A telescope's rocker turns about this upright pin, which stands in a fixed plywood board. Heights are from the board's top face. The board is 18 mm thick with a 10 mm hole; a 2 mm washer lies on each face, and an 11.4 mm high M10 lock nut goes underneath. The rocker brings a bronze bush with a 16 mm bore, from 11 to 32 mm up, topped by a 32 mm flange. Below it a loose stop arm with a 16.2 mm bore swings on the same pin, up to 10 mm high. The rocker must turn freely through 380 degrees, yet when it is lifted, the board and its fittings (about 5 kg) hang from the pin. A shove on the base can put 200 N sideways on the bush. The stud's end may reach at most 21 mm below the board. Outdoor use; ten a year.

One turned piece does three jobs: journal, retaining head and clamped stud. I start from 24 mm hexagon bar in 303 stainless steel, so the head comes with its spanner flats and dew does no harm.

The journal is 15.94 mm across, a running fit in the 16 mm bush, and 31 mm long. Standing on its 2 mm washer it ends 33 mm up, 1 mm above the bush's flange, so the head never clamps the rocker. The head is 5 mm thick and overlaps the bore by 4 mm a side, enough to carry the hanging board.

Below the shoulder the M10 stud is 36 mm long. Washers, board and nut take 33.4 mm, which leaves 2.6 mm of thread showing, and the end lies 16 mm under the board.

For the shove I ignore any help from the shoulder: 200 N x 30 mm on the thread's 8.2 mm core gives about 110 N/mm², against a yield of roughly 200.

CAD program (OpenSCAD, mm):

```openscad
// Pivot pin. Its shoulder lies on z = 0, which is 2 mm above the board's top face, on the washer.

$fn = 96;

MID = 18;
WASHER = [10.5, 20, 2];  // ISO 7089, M10: bore, outer diameter, thickness
WHEEL_T = 8;
GROUND_Z = 2 * MID;
WHEEL_Z = GROUND_Z + MID;
PIVOT_D = 16;
PIVOT_THREAD = 10;
PIVOT_AF = 24;
PIVOT_HEAD = 5;
PIVOT_STUD = 36;
FLANGE_T = 2;
SLIDE_T = 4;
FLOOR_Z = WHEEL_Z + WHEEL_T + SLIDE_T;
FLOOR_TOP = FLOOR_Z + MID;
JOURNAL = FLOOR_TOP + FLANGE_T + 1 - WHEEL_Z - WASHER[2];
CHAMFER = 1;
eps = 0.01;

module head() {
    translate([0, 0, JOURNAL])
        cylinder(d = PIVOT_AF / cos(30), h = PIVOT_HEAD, $fn = 6);
}

module journal() {
    cylinder(r = PIVOT_D / 2 - 0.03, h = JOURNAL + eps);
}

module stud() {
    r = PIVOT_THREAD / 2;
    rotate_extrude()
        polygon([
            [0, -PIVOT_STUD],
            [r - CHAMFER, -PIVOT_STUD],
            [r, -PIVOT_STUD + CHAMFER],
            [r, eps],
            [0, eps]
        ]);
}

module pin() {
    union() {
        head();
        journal();
        stud();
    }
}

pin();
```
